The nose of a robot vacuum rolls on a swivelling caster. Design the upright pivot that joins the caster's fork to the robot's floor and lets it turn without end. Heights are measured down from the top of the chassis boss.

- Chassis boss: plastic, with a 4.2 mm hole from 0 to 11.8 mm and a 0.3 mm chamfer at its top.
- Fork hub: acetal, with a 3.92 mm hole from 11.85 to 20.8 mm. Fork and pivot turn together.
- The ground is 42 mm down. Allow for 10 N sideways there, as when the caster catches on a sill.
- When the robot is lifted, the fork must not fall out.
- The pivot goes in from above, the fork from below.
- Floors may be wet.
- 50,000 a year.

A headed pin does all of this in one piece: the head hangs on the boss, the shank turns in it and the tip grips the fork.

The shank is 4 mm. A push of 10 N at the ground acts 30 mm below the boss's lower end, so bending there is 10 x 30.2 / 6.3 = 48 MPa, low for steel. The head is 7 mm across and 1.6 thick, which leaves a ring 1.1 mm wide on the boss, outside the hole's chamfer.

The length under the head is 20.4 mm. That puts about 8.5 mm of it in the fork and leaves 0.1 mm under the head, so the caster swivels freely. The shank is 0.08 mm thicker than the hole in the acetal, so it grips there, behind a small lead-in at the tip.

At 50,000 a year it's headed from C10C wire in one blow, with far less waste than turning the head from 7 mm bar. Zinc plating protects it from wet floors.

CAD program (FreeCAD, mm):

```python
"""Caster stem. z runs upward from the underside of the head, which lies 0.1 mm above the top of the chassis boss.

WELL_Z, FORK_Z and STEM_Z are heights above the ground: the boss's lower end, the lower end of the fork's hole and the boss's top.
"""

import FreeCAD as App
import Part
from FreeCAD import Vector

WELL_Z = 30.2
STEM_D = 4
STEM_Z = 42


def turned(*profile):
    """A profile of (radius, height) revolved about z."""
    points = [Vector(r, 0, z) for r, z in profile]
    face = Part.Face(Part.makePolygon(points + points[:1]))
    return face.revolve(Vector(0, 0, 0), Vector(0, 0, 1), 360)


FORK_Z = WELL_Z - 9
STEM_L = STEM_Z + 0.1 - FORK_Z - 0.5
STEM = ((0, -STEM_L), (STEM_D / 2 - 0.4, -STEM_L), (STEM_D / 2, 0.7 - STEM_L), (STEM_D / 2, 0), (3.5, 0), (3.5, 1.2), (3.1, 1.6), (0, 1.6))


def make_caster_stem():
    return turned(*STEM)


result = make_caster_stem()
Part.show(result)
```
